A sprung wheel arm on a guided cart swings ±4.5° about a removable pin. The pin passes through two 6 mm steel cheeks, 38 mm apart inside and 50 mm over all, whose 12 mm holes have 0.5 mm chamfers, and runs in two bronze bushes of 12.02 mm bore with centres 22.5 mm apart. The arm brings 102 N of side force acting 130 mm away. On the outer side there is 10 mm of room beyond the fork. It works near a dusty floor, and a fitter must be able to draw it out once the arm is off the cart. 300 a year.

Wear settles the material here, not strength. The side force makes 13 N m, which puts about 300 N on each cheek, 10.75 mm from the bush centre. That is 3.2 N m on a 12 mm pin, or 19 MPa. Small swings over gritty bronze do call for a hard, smooth surface, so I turn the pin from C45, then harden and grind it.

The shank is 11.97 mm, which slides through the cheeks and keeps 0.05 mm of running clearance in the bushes. A head 16 mm across and 3 mm thick stops it on the outer side, well within the 10 mm. The 0.5 mm radius under the head sits in the hole's chamfer, so the head seats flat.

At the other end a groove starts 50.8 mm from the head, just past the 50 mm fork, for a 9 mm retaining clip that pulls off for service. The groove lies outside the cheeks, so it weakens no loaded section.

The model, in CadQuery:

```python
"""Pivot pin."""

import cadquery as cq

FIT = 0.03
LEAD_IN = 0.5
PIN_D, PIN_HEAD_D, PIN_HEAD_T, PIN_L, PIN_NECK_R, CLIP_GROOVE = 12, 16, 3, 56, 0.5, (9, 1.15, 50.8)  # groove for DIN 6799: bottom, width, from the head


def make_pivot_pin():
    bottom, width, start = CLIP_GROOVE
    head = cq.Workplane("XY").circle(PIN_HEAD_D / 2).extrude(PIN_HEAD_T)
    shank = cq.Workplane("XY").circle((PIN_D - FIT) / 2).extrude(-PIN_L)
    groove = (
        cq.Workplane("XY", origin=(0, 0, -start))
        .circle(PIN_HEAD_D / 2)
        .circle(bottom / 2)
        .extrude(-width)
    )
    neck = cq.selectors.BoxSelector(
        (-PIN_D, -PIN_D, -0.1), (PIN_D, PIN_D, 0.1), boundingbox=True
    )
    return (
        head.union(shank)
        .edges(neck)
        .edges(cq.selectors.RadiusNthSelector(0))
        .fillet(PIN_NECK_R)
        .faces("<Z or >Z")
        .edges()
        .chamfer(LEAD_IN)
        .cut(groove)
    )


result = make_pivot_pin()
```
